This is the undriven pivot of a cradle that tilts a drone's motor through 100°. The cradle straddles a housing whose ball bearing is already pressed in, so the pivot must go in from outside, by hand, and come out again for service. From the outer face of the 3 mm cradle cheek, the bearing (8 mm bore, 3.5 mm wide) lies 3.7 to 7.2 mm in, and other parts begin at 8.5 mm. The cheek has a 9 mm hole on the axis and two M2.5 threads 14.5 mm apart. A key must pass the cheek beyond 12 mm from the axis. Thrust and propeller torque load the pivot with about 25 N. It works outdoors in dew, and 400 are needed yearly.

Everything that matters here is round and shares one axis, so it is turned in one setting, in stainless steel 303, which cuts cleanly and stands dew without plating.

The journal is 7.98 mm, a sliding fit in the bearing. At 25 N on 8 x 3.5 mm it sees about 1 MPa, so fit and not strength decides its size. The 8.98 mm pilot centres the pivot in the cheek, which leaves the screws only to hold it. The pilot's shoulder stops 0.15 mm short of the bearing and takes up small errors in the cradle's width.

A 20 mm flange, 2 mm thick, gives both screw heads a full seat and stays inside the 12 mm limit for the key. Its two holes are 2.7 mm. The journal's tip is chamfered 0.3 mm to enter the bearing. A 5.3 mm bore runs through.

The part in CadQuery (millimetres):

```python
"""Idle pivot."""

import cadquery as cq

PLAY = 0.2  # chamfer on the pilot's end
HOUSING_HALF = 24
SPLINE = 5.9
BEARING_BORE = 8
BEARING_W = 3.5
BEARING_FLANGE = (13.6, 0.8)
CRADLE_IN = 25.5
CRADLE_T = 3
CRADLE_OUT, BEARING_OUT = CRADLE_IN + CRADLE_T, HOUSING_HALF + BEARING_FLANGE[1]
PILOT_D, PIVOT_FLANGE, PIVOT_PITCH, PIVOT_BORE, FIT, LEAD_IN = 9, (20, 2), 14.5, 5.3, 0.02, 0.3
END_FLOAT = 0.15
JOURNAL_D = BEARING_BORE - FIT


def turned(outline):
    """A solid of revolution about z from its corners (radius, z)."""
    return cq.Workplane("XZ").polyline(outline).close().revolve(360, (0, 0, 0), (0, 1, 0))


def pivot_outline(end):
    """Corners (radius, z) of a pivot whose journal ends at the distance end from the cradle's middle, along the tilt axis; z = 0 is the cheek's outer face, and -z points inward."""
    journal, pilot, flange, tip, shoulder = JOURNAL_D / 2, (PILOT_D - FIT) / 2, PIVOT_FLANGE[0] / 2, end - CRADLE_OUT, BEARING_OUT + END_FLOAT - CRADLE_OUT
    return [(0, tip), (journal - LEAD_IN, tip), (journal, tip + LEAD_IN), (journal, shoulder), (pilot - PLAY, shoulder), (pilot, shoulder + PLAY), (pilot, 0),
            (flange, 0), (flange, PIVOT_FLANGE[1]), (0, PIVOT_FLANGE[1])]


IDLE_END = BEARING_OUT - BEARING_W

result = (
    turned(pivot_outline(IDLE_END))
    .faces("<Z").workplane(origin=(0, 0, 0))
    .cskHole(PIVOT_BORE, SPLINE + 2 * LEAD_IN, 90)
    .faces(">Z").workplane(origin=(0, 0, 0))
    .rarray(PIVOT_PITCH, 1, 2, 1)
    .hole(2.7)
)
```
